Connection panel under the window in a robot forearm's roof. Datum: the axis of the cable conduit and the panel's level top face.

- The roof is level to 104.5 mm ahead of the datum, then falls at 20°. The panel lies against its underside.
- The window is 60 mm wide. It begins with a round end 44 mm behind the datum and stops 72 mm down the slope. The panel must close it.
- Fittings, all to be reached through the window: conduit elbow M36 at the datum, lamp M22, three air unions M12, push button M16, one 15-pole D-sub socket.
- Two legs carry the panel, with M4 threads 26 and 44 mm ahead, 25 mm to either side.
- A cable clamp's bracket hangs from two M4 points, 36 mm behind, 14 mm to either side.
- The roof is screwed down from above by four M4, 14 and 72 mm down the slope, 34.5 mm to either side.
- Load: the conduit's sideways pull. Dry room, 600 a year.

One sheet with one bend follows the roof, so the panel is laser cut from 1.9 mm S355, bent by 20° and zinc plated. All the holes are cut flat, before the bend.

It is 83 mm wide and laps the window by 11.5 mm on each side. Its rounded rear end laps by 7.5 mm and its front edge by 8 mm, so no gap opens when the roof is screwed down.

The conduit pulls hardest, so it sits on the level part between the legs and the bracket. The lamp follows at 43 mm and the three air unions in a row at 75 mm, 20 mm apart. The button and the socket go on the slope, 20 and 50 mm down, where they face the operator.

Nobody can hold a nut under the roof once it is on. The four roof points therefore get 5.4 mm holes for pressed-in nuts. The bracket's two points get 4 mm holes for pressed-in studs; steel sheet holds both well. The legs' screws pass plain 4.5 mm holes.

CAD program (CadQuery, mm):

```python
"""Panel. Carries the conduit, the lamp and the user's fittings under the cover's window. z = 0 is its level top face."""

import math
import cadquery as cq

CLEAR = {3: 3.4, 4: 4.5, 5: 5.5, 8: 9}
SHEET = 1.9
BEND_R = 3
CLINCH_D = 5.4
CONDUIT_THREAD = 36
AIR_THREAD = 12
SOCKET_CUT = (27, 10)
SOCKET_PITCH = 33.3
LEG_X = -35
LEG_TOP_SCREWS = (9, 25)
BRACKET_STUDS = (36, 14)
COVER_WALL = 3
ROOF_X = -105
ROOF_SLOPE = 20
PANEL_W, PANEL_END_X, PANEL_DOWN, PANEL_SCREWS, PANEL_SCREW_Y = 83, 10, 80, (14, 72), 34.5
LAMP_X = -43
LAMP_THREAD = 22
AIR_X = -75
AIR_PITCH = 20
BUTTON_DOWN = 20
BUTTON_THREAD = 16
SOCKET_DOWN = 50


def tan(degrees):
    return math.tan(math.radians(degrees))


def polar(r, degrees):
    return cq.Vector(r * math.cos(math.radians(degrees)), r * math.sin(math.radians(degrees)))


def both_sides(*points):
    return [(x, side * y) for x, y in points for side in (1, -1)]


PANEL_BEND_X = ROOF_X + COVER_WALL * tan(ROOF_SLOPE / 2)
along, normal = polar(1, ROOF_SLOPE), polar(1, ROOF_SLOPE + 90)
SLOPE = cq.Plane(origin=(PANEL_BEND_X, 0, 0), xDir=(along.x, 0, along.y), normal=(normal.x, 0, normal.y))  # the panel's sloping face, from its level face
ROOF_HOLES = both_sides(*[(-down, PANEL_SCREW_Y) for down in PANEL_SCREWS])
PANEL_STUDS = both_sides(BRACKET_STUDS)
PANEL_AIR = [(AIR_X, y) for y in (AIR_PITCH, 0, -AIR_PITCH)]
PANEL_LEG_HOLES = both_sides(*[(LEG_X + s * LEG_TOP_SCREWS[0], LEG_TOP_SCREWS[1]) for s in (-1, 1)])


def socket_cut(x, y, turn=0):
    """Cut-out for a D-sub 15 socket and its two jack screws."""
    return (
        cq.Sketch()
        .rect(*SOCKET_CUT)
        .vertices()
        .fillet(2)
        .reset()
        .push([(-SOCKET_PITCH / 2, 0), (SOCKET_PITCH / 2, 0)])
        .circle(1.6)
        .reset()
        .moved(cq.Location((x, y, 0), (0, 0, 1), turn))
    )


def panel_cuts():
    """Holes in the level face and in the sloping one."""
    level = cq.Workplane("XY")
    for d, points in (
        (CONDUIT_THREAD + 0.4, [(0, 0)]),
        (LAMP_THREAD + 0.4, [(LAMP_X, 0)]),
        (AIR_THREAD + 0.3, PANEL_AIR),
        (CLEAR[4], PANEL_LEG_HOLES),
        (4, PANEL_STUDS),
    ):
        level = level.pushPoints(points).circle(d / 2).extrude(-(SHEET + 1))
    slope = (
        cq.Workplane(SLOPE)
        .placeSketch(socket_cut(-SOCKET_DOWN, 0, 90))
        .extrude(-(SHEET + 1))
        .pushPoints([(-BUTTON_DOWN, 0)])
        .circle(BUTTON_THREAD / 2 + 0.2)
        .extrude(-(SHEET + 1))
        .pushPoints(ROOF_HOLES)
        .circle(CLINCH_D / 2)
        .extrude(-(SHEET + 1))
    )
    return level, slope


ridge, under = cq.Vector(PANEL_BEND_X, 0), cq.Vector(PANEL_BEND_X + SHEET * tan(ROOF_SLOPE / 2), -SHEET)
tip = ridge - polar(PANEL_DOWN, ROOF_SLOPE)
section = [cq.Vector(0, 0), ridge, tip, tip + polar(SHEET, ROOF_SLOPE - 90), under, cq.Vector(0, -SHEET)]

panel = (
    cq.Workplane("XZ")
    .polyline([(p.x, p.y) for p in section])
    .close()
    .extrude(PANEL_W / 2, both=True)
    .edges(cq.selectors.NearestToPointSelector((ridge.x, 0, ridge.y)))
    .fillet(BEND_R + SHEET)
    .edges(cq.selectors.NearestToPointSelector((under.x, 0, under.y)))
    .fillet(BEND_R)
)
panel = panel.union(cq.Workplane("XY").slot2D(2 * PANEL_END_X + PANEL_W, PANEL_W).extrude(-SHEET))
for cuts in panel_cuts():
    panel = panel.cut(cuts)

result = panel
```
